- Holds two push buttons on a leg of a drone, where staff reach them well below the rotors.
- Leg: round tube, 25.4 mm outside, anodised. The panel can be slid on from the end before the leg is fitted.
- Buttons: M7 necks, 7 mm long, with 2 mm nuts 10 mm across flats. Behind the panel each has a body 9.5 mm in diameter and 10 mm long, with a lead.
- The buttons do different things, so a gloved finger must not press both.
- Force: a firm push of 50 N on either button.
- Dry weather, sun, salt air. 20 a year.

With only 20 a year, a mould can't pay. I have it sintered in PA12 as one piece: a ring round the leg, a short block and a flat face.

The button bodies are too deep to sit in front of the leg without a bulky panel. I put them on either side of it, 26 mm from its axis, which leaves 8.5 mm between body and tube. It also sets the buttons 52 mm apart, enough for a glove. The face is 72 x 20 mm and 3 mm thick, so a neck has 4 mm left for its nut. The holes are 7.4 mm.

The ring is 20 mm tall, with a 25.7 mm bore for sliding on and for the adhesive. A 50 N push twists it by 50 x 26 = 1,300 N mm. Over 1,600 mm2 of bond that is under 0.1 MPa, so it needs no screw and no hole in the leg.

CAD program (OpenSCAD, mm):

```openscad
// Button panel.
// Its ring is bonded round the leg, which runs along z; the buttons face -y.

$fn = 96;

PLATE = 3;
LEG_D = 25.4;
TEE_PLAY = 0.15;
PANEL = [72, 20];
PANEL_RING_D = 29.5;
PANEL_FACE = 16;
BUTTON_X = 26;
BUTTON_HOLE = 7.4;

CORNER_R = 5;
eps = 0.01;

module panel_face() {
    difference() {
        offset(r = CORNER_R)
            square([PANEL[0] - 2 * CORNER_R, PANEL[1] - 2 * CORNER_R], center = true);
        for (x = [-BUTTON_X, BUTTON_X])
            translate([x, 0])
                circle(d = BUTTON_HOLE);
    }
}

module button_panel() {
    height = PANEL[1];
    web = PANEL_RING_D - 10;

    difference() {
        union() {
            translate([0, PLATE - PANEL_FACE, 0])
                rotate([90, 0, 0])
                    linear_extrude(height = PLATE)
                        panel_face();
            cylinder(d = PANEL_RING_D, h = height, center = true);
            translate([-web / 2, 1 - PANEL_FACE, -height / 2])
                cube([web, PANEL_FACE / 2, height]);
        }
        cylinder(r = LEG_D / 2 + TEE_PLAY, h = height + 2 * eps, center = true);
    }
}

button_panel();
```
